Please draw the middle gear pair of an actuator's three-stage gearbox: a wheel and a pinion in one, free on a fixed pin. Distances run along the pin from the rear face of the output wheel's teeth.

The output wheel has module 1.25, 46 teeth and a shift of -0.35, is 36.88 mm away, and fills 0 to 12 mm. The driving pinion has module 1, 15 teeth and a shift of 0.3, is 28 mm away, and fills 12 to 21 mm. All teeth have a pressure angle of 20 degrees.

A flanged bronze bush is pressed into each end, 8 mm outside and 7 mm deep, with a flange 1 mm thick. The flanges run between fixed faces at -1.25 and 22.25 mm. The gear idles at 450 rpm, and sees 6.6 N m when the overload clutch slips. It runs in grease. Yearly need: 6,000.

Centre distances and mates settle the teeth: 41 of module 1 for the wheel, 13 of module 1.25 for the pinion. Thirteen teeth would be undercut, so the pinion gets a shift of 0.35, which matches its mate. The wheel gets -0.3.

The pinion is 13 mm long, so the wheel, 42.4 mm across, starts 1 mm clear of the output wheel's face. The wheel is 8 mm wide and lies wholly within its driver's teeth. The total of 21 mm leaves 0.5 mm of end play once both flanges are in.

At 6.6 N m the pinion's teeth carry 6.6 / 8.125 mm = 810 N. Over 12 mm of contact that bends them at about 210 MPa, with a form factor of 0.26 that ignores the help of the shift. Hardened sintered steel takes this.

The wheel steps out from the pinion on one side only, so the pair presses in one stroke with the pinion down. A hob would need a gap between the two. The 8 mm bore is ground after hardening, and leaves 3 mm under the pinion's roots.

The model, in FreeCAD:

```python
"""Second cluster."""

import FreeCAD as App
import Part
from FreeCAD import Vector
from math import acos, cos, degrees, pi, radians, sin, tan


def polar(radius, angle):
    return (radius * cos(radians(angle)), radius * sin(radians(angle)))


WHEEL_2 = (1, 41, -0.3)
PINION_3 = (1.25, 13, 0.35)
PRESSURE_ANGLE, BACKLASH = 20, 0.075  # each gear's teeth are thinned by this many modules
SCREW_AT = (0, 0)
CLUSTER_2 = (8, 13)
GEAR_BUSH_D = 8
GEAR_BORE = GEAR_BUSH_D


def spline(points):
    curve = Part.BSplineCurve()
    curve.interpolate(points)
    return curve.toShape()


def gear_outline(gear, z=0):
    """Involute teeth with round roots, the first tooth on +x."""
    module, teeth, shift = gear
    pitch_r, angle = module * teeth / 2, radians(PRESSURE_ANGLE)
    base_r, tip_r, root_r = pitch_r * cos(angle), pitch_r + module * (1 + shift), pitch_r - module * (1.25 - shift)
    foot_r = max(base_r, root_r + 0.25 * module)

    def half(radius):
        roll = acos(min(base_r / radius, 1))
        return degrees((pi / 2 + 2 * shift * tan(angle) - BACKLASH) / teeth + tan(angle) - angle - tan(roll) + roll)

    radii = [foot_r + (tip_r - foot_r) * share for share in (0, 0.12, 0.35, 0.65, 1)]
    edges, step = [], 360 / teeth
    for k in range(teeth):
        rising, falling = ([Vector(*polar(r, k * step + side * half(r)), z) for r in radii] for side in (-1, 1))
        tip = Vector(*polar(tip_r, k * step), z)
        root = Vector(*polar(root_r, (k + 0.5) * step), z)
        next_foot = Vector(*polar(foot_r, (k + 1) * step - half(foot_r)), z)
        edges += [spline(rising), Part.Arc(rising[-1], tip, falling[-1]).toShape(),
                  spline(falling[::-1]), Part.Arc(falling[0], root, next_foot).toShape()]
    return Part.Face(Part.Wire(edges))


wheel, pinion = CLUSTER_2
gear = gear_outline(PINION_3).extrude(Vector(0, 0, pinion))
gear = gear.fuse(gear_outline(WHEEL_2, pinion).extrude(Vector(0, 0, wheel))).removeSplitter()
gear = gear.cut(Part.makeCylinder(GEAR_BORE / 2, pinion + wheel, Vector(*SCREW_AT, 0)))

result = gear.removeSplitter()
Part.show(result)
```
